Under the front deck of a cleaning robot, a small plastic tray surrounds a laser scanner. Two of these pieces per machine join the tray to the deck, 3,000 a year.

Datum: the deck's flat underside, midway between two screw holes.

- The deck is 8 mm thick. Its two 4.5 mm holes are 18 mm apart, side by side, and M4 x 16 screws come down through them.
- The tray has a vertical seat 6 mm ahead of the line of those holes. Its M4 x 8 screw enters from the front, 10 mm below the deck, through 3 mm of plastic.
- The tray's floor is nearly 20 mm below the deck.
- It carries only the light tray, and knocks to it. Splashes reach it.

Screws arrive from two directions at right angles, so a small solid block is simpler than a bent bracket with nuts. It is sawn from 6061 flat bar, which doesn't rust and taps easily, and the holes are tapped in a jig.

The section is 12 x 16 mm. The 12 mm puts the deck screws in the middle of the block when its front face meets the tray's seat. The 16 mm leaves nearly 4 mm over the tray's floor. At 30 mm long, it has 4 mm of metal outside each deck screw.

The front thread runs between the other two with 5 mm of metal on each side. The deck screws get 8 mm of thread and the tray screw 5 mm, ample for a light cover.

CAD program (CadQuery, mm):

```python
"""Tray block. The brief's datum lies at (0, -814, 344); the front points to -y, and z up."""

import cadquery as cq

TRAY_SCREWS = [(-58, 334), (58, 334)]
TRAY_BLOCK_Y = -820
TRAY_BLOCK_SCREWS = [(-9, TRAY_BLOCK_Y + 6), (9, TRAY_BLOCK_Y + 6)]
DECK_Z, DECK_T = 352, 8
UNDER_DECK = DECK_Z - DECK_T

block = (
    cq.Workplane("XY", origin=(0, TRAY_BLOCK_Y, UNDER_DECK - 16))
    .box(30, 12, 16, centered=(True, False, False))
    .faces("<Y")
    .workplane(origin=(0, 0, 0))
    .pushPoints([(0, TRAY_SCREWS[0][1])])
    .hole(4)
    .faces(">Z")
    .workplane(origin=(0, 0, 0))
    .pushPoints(TRAY_BLOCK_SCREWS)
    .hole(4)
)

result = block
```
